Two gantries run on a rail along each side of the welding bed. This piece is the upright between the girder's top flange and the rail head, both 80 mm wide and 4,580 mm long; four lengths make one rail. Measure sideways from the rail's mid-plane.

- Allow 6 kN down for each wheel.
- On the inner side, 35 mm rollers, 80 mm apart, run under the head. Each pulls it up with as much as 4.5 kN, 32 mm from the mid-plane.
- On the outer side, a rack's back stands at 17 mm. It is set 3 mm either way and must clear a 4 mm weld.
- End stops are held by one M16 bolt each, 330 mm from one end of the finished rail and 590 mm from the other. They take 5.3 kN.

We need 48 a year, preferably all alike.

The rack limits the thickness. From 17 mm, take 3 mm of setting and 4 mm of weld, and 10 mm is left on each side of the mid-plane. So the web is 20 mm thick.

The rollers decide whether that is enough. One pulls with 4.5 kN at 32 mm, 144 N m. Over the 80 mm between rollers the section modulus is 80 x 20² / 6 = 5,333 mm³, which gives 27 MPa. That is light for S355.

A height of 60 mm leaves 25 mm between a 35 mm roller and the girder flange.

Laser cutting gives the strip its outline. Four M16 threads lie on the centre line, 330 and 590 mm from both ends. Any length can then be first or last in a rail and can be turned end for end, so all eight are one piece. The 20 mm thickness gives each bolt more than its own diameter of thread, without a nut behind.

The part in FreeCAD (millimetres):

```python
"""Rail web, lying on its side: x along the rail, y up, z across it. The rail's mid-plane is z = 10."""

import math
import FreeCAD as App
import Part
from FreeCAD import Vector

RAIL_WEB_H, RAIL_WEB_T = 60, 20
TRAVEL_M = 3
RACK_TEETH = 243
RACK_L = RACK_TEETH * math.pi * TRAVEL_M
SECTION = 2 * RACK_L
RAIL_STOP_AT = (330, 590)


def holes(part, d, points, t):
    """Holes along z, right through."""
    return part.cut([Part.makeCylinder(d / 2, t + 2, Vector(x, y, -1)) for x, y in points])


def plate(w, h, t, *patterns):
    """A plate about its middle, on z = 0, with patterns of (diameter, points)."""
    part = Part.makeBox(w, h, t, Vector(-w / 2, -h / 2, 0))
    for d, points in patterns:
        part = holes(part, d, points, t)
    return part


result = plate(SECTION, RAIL_WEB_H, RAIL_WEB_T, (16, [(s * (SECTION / 2 - x), 0) for s in (-1, 1) for x in RAIL_STOP_AT]))
Part.show(result)
```
